This link turns the small motion of an eccentric into the 26 mm stroke of a ball lift in a hand-cranked toy. It must drive in both directions.

All positions are from its pivot, a fixed 3 mm pin:
- Eccentric: 16 mm in diameter and 4.4 mm thick, on a shaft 17.5 mm to the rear at the same height, 3.7 mm off centre.
- Lift: a 3 mm steel pin 60.5 mm to the rear, which moves straight up and down, 13 mm each way from pivot height.
- Ribs: on both sides of pivot and eccentric, 5 mm apart.

The lift needs about 0.4 N, once a turn at up to 60 rpm, dry. Quantity: 100 a year.

One flat lever with two slots does the job. The ratio 60.5 / 17.5 = 3.5 turns the eccentric's throw into the full stroke.

The eccentric also moves along the lever, so its slot is 16.25 mm wide and 24.2 mm long, against the 23.4 mm that it sweeps. A 3.5 mm rim surrounds it. At the far end the lift's pin moves in a straight line while the lever swings, so their distance grows from 60.5 to 61.9 mm. An open fork, 3.25 mm wide, lets the pin slide and still reaches 2.1 mm past its centre at both ends of the stroke.

The pivot hole is 3.3 mm. Thickness is 4.4 mm, with 0.3 mm to each rib. Solid PLA, printed flat, puts the layers in the plane of bending, and 0.4 N hardly loads it.

The model, in FreeCAD:

```python
"""Rocker. . Origin on its pivot: a slot for the eccentric, a fork for the stair pin."""

from math import atan, degrees, radians, sin

import FreeCAD as App
import Part
from FreeCAD import Vector

play = 0.3  # each side of what slides, and endways on what turns
slot_play = 0.25  # across a slot that drives both ways
rocker_boss_r = 4.5
shaft_y = -4.5
stroke = 26
rocker_y = -22
rocker_t = 4.4
rocker_rim = 3.5
fork_over = 3.5
rocker_pin_d = 3
stair_pin_y = 38.5
stair_lug_r = 4
eccentric_d = 16


def slot(y, separation, height):
    """A round-ended bar along y, centred on y, extruded to the right."""
    a, b, r = y - separation / 2, y + separation / 2, height / 2
    wire = Part.Wire([
        Part.LineSegment(Vector(0, a, -r), Vector(0, b, -r)).toShape(),
        Part.Arc(Vector(0, b, -r), Vector(0, b + r, 0), Vector(0, b, r)).toShape(),
        Part.LineSegment(Vector(0, b, r), Vector(0, a, r)).toShape(),
        Part.Arc(Vector(0, a, r), Vector(0, a - r, 0), Vector(0, a, -r)).toShape(),
    ])
    return Part.Face(wire).extrude(Vector(rocker_t, 0, 0))


rocker_swing = degrees(atan(stroke / 2 / (stair_pin_y - rocker_y)))
throw = (shaft_y - rocker_y) * sin(radians(rocker_swing))

near, far, yoke = shaft_y - rocker_y, stair_pin_y - rocker_y, eccentric_d + slot_play

upper = [(far + fork_over, stair_lug_r), (near + throw + 5, yoke / 2), (near - throw, yoke / 2), (0, rocker_boss_r)]
outline = [Vector(0, a, b) for a, b in reversed(upper)] + [Vector(0, a, -b) for a, b in upper]
boss = Part.Arc(outline[-1], Vector(0, -rocker_boss_r, 0), outline[0]).toShape()
profile = Part.Wire(Part.makePolygon(outline).Edges + [boss])
rocker = Part.Face(profile).extrude(Vector(rocker_t, 0, 0))

rocker = rocker.fuse(slot(near, 2 * throw + 2 * play, yoke + 2 * rocker_rim)).removeSplitter()
rocker = rocker.cut(slot(near, 2 * throw + 2 * play, yoke))
rocker = rocker.cut(slot(far + fork_over - 0.5, 2 * fork_over, rocker_pin_d + slot_play))
rocker = rocker.cut(Part.makeCylinder((rocker_pin_d + play) / 2, rocker_t, Vector(0, 0, 0), Vector(1, 0, 0)))

result = rocker
Part.show(result)
```
